Beside the heel of a walking exoskeleton's shoe, this bracket holds the ankle's roll joint: a link 20 mm wide turns on a shoulder bolt of 8 × 30 mm, with M6 thread and 13 mm head, whose axis runs fore and aft and is the datum. The link's foot reaches 10 mm below the axis and 12 mm to one side, where it must stop after 15° and then bears 30 N m; its other side is relieved for a longer swing, and a rubber block of 14 × 12 × 6 mm belongs under its middle to centre it. Toward the shoe, 16 mm from the axis, lies an upright plate with M4 clearance holes 16 mm to either side of the link's middle, 3 mm above and 14 mm below the axis; 40 brackets are needed a year, for indoor use.

The stop decides the inside. At 15° the link's corner lies 10 cos 15° + 12 sin 15° = 12.8 mm below the axis, so the slot's floor is there. The corner bears 9 mm from the axis: 30 N m / 0.009 m = 3.3 kN, which the bolt returns. I mill the bracket from 7075-T6.

The slot is 20.5 mm wide between lugs of 11 mm. The far lug carries the M6 thread, where half of 3.3 kN on 6 × 11 mm gives 25 MPa. In the near lug a recess 1.5 mm deep seats the bolt's head so that its shoulder ends at the slot.

A pocket in the floor holds the rubber block, with its top 10 mm below the axis, just under the link. Beneath it 5 mm of metal remain.

Four M4 threads, 7 mm deep, meet the plate. The roll moment pulls one pair over a 24 mm lever, with 625 N a screw.

CAD program (build123d, mm):

```python
"""Heel clevis. The origin lies on the roll axis, in the middle of the link: X runs along the bolt, Y up, Z away from the shoe."""

import math
from build123d import *

FOOT_ROLL = 15
PITCH = {2: 0.4, 3: 0.5, 4: 0.7, 5: 0.8, 6: 1}
THREAD = {"ring": 6, "cover": 8, "clevis": 13, "hub": 11, "motor": 7.5, "bell": 7.5, "cap": 5.5, "roll pin": 12, "hub cap": 8, "cuff arm": 7.5,
          "cuff bar": 8, "cuff shell": 5.8, "knee cover": 7.5, "knee board": 6, "puller": 10, "stirrup": 7, "rail": 16, "anchor": 12, "battery": 11}      # depths, by what they hold
LEAD_IN = 0.5
BOLT_D = 8
BOLT_SHOULDER = 30
BOLT_HEAD = (13, 5.5)
LINK_WIDTH = 20
LINK_EYE = 10
LINK_FOOT = 12
HEEL_PLAY, HEEL_LUG, HEEL_BACK, HEEL_FRONT, HEEL_BOTTOM, HEEL_TOP, HEEL_SCREWS = 0.25, 11, 16, 14, 21, 10, (16, (3, -14))
ROLL_PAD = (14, 12, 6)
HANG = (Align.CENTER, Align.CENTER, Align.MAX)
sin, cos, tan = (lambda a, f=f: f(math.radians(a)) for f in (math.sin, math.cos, math.tan))


def facing(at, normal):
    """The place of a hole's mouth or a screw's head, Z out of the work."""
    return Plane(at, z_dir=normal).location


def on(z, points, way=1):
    return [facing((*p, z), (0, 0, way)) for p in points]


def drill(mouths, d, depth):
    with Locations(*mouths):
        Cylinder(d / 2, depth, align=HANG, mode=Mode.SUBTRACT)


def tap(mouths, size, depth):
    """A blind thread; its core hole goes three pitches further."""
    drill(mouths, size, depth)
    drill(mouths, size - PITCH[size], depth + 3 * PITCH[size])


def countersink(mouths, outer, inner):
    with Locations(*mouths):
        Cone(inner / 2, outer / 2, (outer - inner) / 2, align=HANG, mode=Mode.SUBTRACT)


def seat(mouths, d, depth):
    """A fitting bore with its lead-in."""
    drill(mouths, d, depth)
    countersink(mouths, d + 2 * LEAD_IN, d)


HEEL_FLOOR = LINK_EYE * cos(FOOT_ROLL) + LINK_FOOT * sin(FOOT_ROLL)             # the link's foot meets it at full roll
HEEL_HALF = LINK_WIDTH / 2 + HEEL_PLAY + HEEL_LUG
HEEL_BOLT_X = BOLT_SHOULDER - LINK_WIDTH / 2 - HEEL_PLAY
HEEL_HOLES = [(i * HEEL_SCREWS[0], y) for i in (1, -1) for y in HEEL_SCREWS[1]]

gap = LINK_WIDTH / 2 + HEEL_PLAY
with BuildPart() as clevis:
    with BuildSketch(Plane.YZ):
        Polygon((HEEL_TOP, -HEEL_BACK), (HEEL_TOP, HEEL_FRONT), (-HEEL_BOTTOM, HEEL_FRONT), (-HEEL_BOTTOM, -HEEL_BACK), align=None)
        fillet(vertices().sort_by_distance((HEEL_TOP, HEEL_FRONT, 0))[0], 11)
        fillet(vertices().sort_by_distance((-HEEL_BOTTOM, HEEL_FRONT, 0))[0], 4)
    extrude(amount=HEEL_HALF, both=True)
    with BuildSketch(Plane.XZ.offset(HEEL_FLOOR)):
        Rectangle(2 * gap, 3 * HEEL_BACK)
    extrude(amount=-HEEL_FLOOR - HEEL_TOP, mode=Mode.SUBTRACT)
    with BuildSketch(Plane.XZ.offset(HEEL_FLOOR)):  # bed of the rubber pad
        RectangleRounded(ROLL_PAD[0] + 0.4, ROLL_PAD[1] + 0.4, 3.2)
    extrude(amount=LINK_EYE + ROLL_PAD[2] - HEEL_FLOOR, mode=Mode.SUBTRACT)
    drill([facing((HEEL_HALF, 0, 0), (1, 0, 0))], BOLT_HEAD[0] + 0.5, HEEL_HALF - HEEL_BOLT_X)
    seat([facing((HEEL_BOLT_X, 0, 0), (1, 0, 0))], BOLT_D, HEEL_LUG)
    drill([facing((-HEEL_HALF, 0, 0), (-1, 0, 0))], 6, HEEL_LUG)
    tap(on(-HEEL_BACK, HEEL_HOLES, -1), 4, THREAD["stirrup"])

result = clevis.part
```
